Two of these upright keels carry a robot's rear castor below its deck and locate the wheel drives. Heights are from the floor, y rearward from the face panel's front.

The deck's underside is at 36.1 mm; it is 3 mm thick, with slots 20.3 x 3.3 mm centred at y = 78 and 115. The castor's plate, also 3 mm thick, has its top at 23 mm and one such slot at y = 115. A wheel drive seats its flat bottom against the keel's outer face at y = 12.8 to 35.6, heights 23.9 to 36.1, and keeps the wheel straight by it. Behind y = 41 the drive's lead must cross the keel with its plug, 7.6 x 2.5 mm. The panel's tab has its back at y = 3; when pupils lift the robot by its head, it pushes rearward with up to 15 N. The castor brings about 0.8 N to each keel. Yearly need: 100, for dry rooms.

Deck and plate are 13.1 mm apart, and that is the keel's height. Laser-cut 3 mm MDF fits the 3.3 mm slots and gives the drive a flat face to seat on, which sets the wheel's direction.

I run the piece from y = 3.15 to 133 in one length. The front end stops 0.15 mm behind the panel's tab, so when the robot is lifted by its head the tab leans on the keel's front edge and not on glue alone. The same length stiffens the deck.

Two tabs go up into the deck and one down into the plate. Each is 20 mm long and 3 mm high, so it ends flush, with 0.5 mm chamfers to find the slot. The lead passes through a round-ended eye, 14 x 5 mm, at y = 51. It leaves about 4 mm of wood above and below, ample for the tab's 15 N: even if it all comes on the keel's lower front corner, the wood at the eye sees 0.6 N/mm² from the push and 1.2 from bending, and MDF bears some 20 in bending.

The model, in CadQuery:

```python
"""Castor cheek, lying flat: x is the robot's y, and y = 0 is the keel's mid-height, 29.55 mm above the floor."""

import cadquery as cq

T = 3  # MDF
PLAY = 0.3  # of a tab in its slot
LEAD_IN = 0.5  # chamfer on the end of a tab
SERVO_W = 12.2
WHEEL_D = 60
AXLE_Z = WHEEL_D / 2
DECK_Z = AXLE_Z + SERVO_W / 2
CASTOR_Y = 115
CASTOR_H = 20
CHEEK_FRONT, CHEEK_REAR = T + PLAY / 2, CASTOR_Y + 18  # the front end backs the panel's tab
CHEEK_TAB_L, CHEEK_TAB_YS = 20, (78, CASTOR_Y)
CHEEK_EYE_Y, CHEEK_EYE_L, CHEEK_EYE_H = 51, 14, 5  # for the wheel servo's lead and plug
CHEEK_H = DECK_Z - CASTOR_H - T

tabs = (
    cq.Workplane("XY")
    .pushPoints([(y, CHEEK_H / 2) for y in CHEEK_TAB_YS] + [(CASTOR_Y, -CHEEK_H / 2)])  # two tabs for the deck, one for the castor plate
    .rect(CHEEK_TAB_L, 2 * T)
    .extrude(T)
    .edges("|Z")
    .chamfer(LEAD_IN)
)

cheek = (
    cq.Workplane("XY")
    .moveTo((CHEEK_FRONT + CHEEK_REAR) / 2, 0)
    .rect(CHEEK_REAR - CHEEK_FRONT, CHEEK_H)
    .extrude(T)
    .union(tabs)
    .moveTo(CHEEK_EYE_Y, 0)
    .slot2D(CHEEK_EYE_L, CHEEK_EYE_H)
    .cutThruAll()
)

result = cheek
```
